The two bodies of a robotic mower roll against each other by 10 degrees each way on this part, and the cables between them run through it. Measure backward from the front bush's outer face. Two plain bushes with a 30 mm bore have their outer faces at 0 and 60 mm. A 1.5 mm washer and a DIN 471 30 x 1.5 ring lie behind the second. A lip seal for a 35 mm shaft runs at -5 mm. The front body's 4 mm steel plate, with a 30.2 mm hole, lies from -32 to -28 mm, and ahead of it is a plastic wall about 5 mm thick with a 30.3 mm hole and an O-ring. Plugs of 18 x 9.6 mm and 18.6 x 7.4 mm, up to 20.4 mm across the corners, must pass, the second beside a 6.5 mm cable. Bending reaches 35 N m in wet conditions. Yearly need: 8,000.

The plugs decide the bore: 24 mm lets one through beside a cable that is already in. With 29.85 mm outside, the wall is 2.9 mm, and 35 N m gives 35,000 / 1,520 = 23 MPa. Strength is no issue, so stainless 304 is chosen against rust under the seal.

The tube is turned because every outside face has a job. The 35 mm collar is the seal's track. Its rear shoulder bears on the front bush, and its front shoulder locates the plate, to which the tube is welded. The 30 mm spigot goes on through the plate and the wall's O-ring. At the back, the ring's groove starts at 61.8 mm and leaves 0.4 mm of end play, of which 0.1 mm is the ring's own play in its groove. Both ends of the bore are chamfered by 1 mm, so that cables don't chafe.

The part in build123d (millimetres):

```python
"""Pivot tube. It lies along z, which runs backward; the front bush's outer face is at z = -40."""

import math
from build123d import *

SHAFT_PLAY = 0.15
PIVOT_D, PIVOT_BORE, COLLAR_D = 30, 24, 35  # the bore lets the cables' plugs through
FLANGE_Y = -72
FLANGE_T = 4
NOSE_Y = -38
HOUSING_END = 18
BUSH_FLANGE = 2
END_PLAY = 0.3
THRUST_T, CLIP_T, CLIP_GROOVE = 1.5, 1.5, 28.6  # DIN 471 30
CLIP_Y = HOUSING_END + BUSH_FLANGE + THRUST_T + END_PLAY
PIVOT_START, PIVOT_END = FLANGE_Y - 7, CLIP_Y + 5


def moved_in(corners, inset):
    """The corners of a plan whose sides have moved in by inset, with their radii."""
    points = [Vector(c[0], c[1]) for c in corners]
    sense = math.copysign(1, sum(a.cross(b).Z for a, b in zip(points, points[1:] + points[:1])))
    out = []
    for k, corner in enumerate(corners):
        a, b = (points[k] - points[k - 1]).normalized(), (points[(k + 1) % len(points)] - points[k]).normalized()
        point = points[k] + Vector(-a.Y - b.Y, a.X + b.X) * (sense * inset / (1 + a.dot(b)))
        radius = corner[2] if len(corner) > 2 else 0
        out.append((point.X, point.Y, radius and max(radius - inset * sense * math.copysign(1, a.cross(b).Z), 0.3)))
    return out


def outline(corners, inset=0.0):
    """A face from corners (x, y, radius)."""
    corners = moved_in(corners, inset)
    points, turns = [Vector(x, y) for x, y, _ in corners], []
    for k, (_, _, radius) in enumerate(corners):
        here = points[k]
        a, b = (points[k - 1] - here).normalized(), (points[(k + 1) % len(points)] - here).normalized()
        half = math.radians(a.get_angle(b)) / 2
        reach = radius / math.tan(half)
        turns.append((here + a * reach, here + (a + b).normalized() * (radius / math.sin(half) - radius), here + b * reach) if radius else (here,))
    edges = []
    for turn, following in zip(turns, turns[1:] + turns[:1]):
        edges += [Edge.make_three_point_arc(*turn)] if len(turn) == 3 else []
        edges.append(Edge.make_line(turn[-1], following[0]))
    return Face(Wire(edges))


def turned(profile, inset=0.0):
    """A profile of corners (radius, height, blend) revolved about z."""
    return Solid.revolve(Plane.XZ * outline(profile, inset), 360, Axis.Z)


def pivot_profile():
    """Outside of the pivot tube from front to back: radius, z."""
    spigot, r, collar, groove = PIVOT_D / 2, (PIVOT_D - SHAFT_PLAY) / 2, COLLAR_D / 2, CLIP_GROOVE / 2
    start, end = FLANGE_Y + FLANGE_T, NOSE_Y - BUSH_FLANGE
    return [(spigot - 1, PIVOT_START), (spigot, PIVOT_START + 1), (spigot, start), (collar, start), (collar, end - 1), (collar - 0.5, end), (r, end), (r, CLIP_Y), (groove, CLIP_Y),
            (groove, CLIP_Y + CLIP_T + 0.1), (r, CLIP_Y + CLIP_T + 0.1), (r, PIVOT_END - 1), (r - 1, PIVOT_END)]


bore = PIVOT_BORE / 2
with BuildPart() as tube:
    add(turned([(bore, PIVOT_START + 1), (bore + 1, PIVOT_START), *pivot_profile(), (bore + 1, PIVOT_END), (bore, PIVOT_END - 1)]))

result = tube.part
```
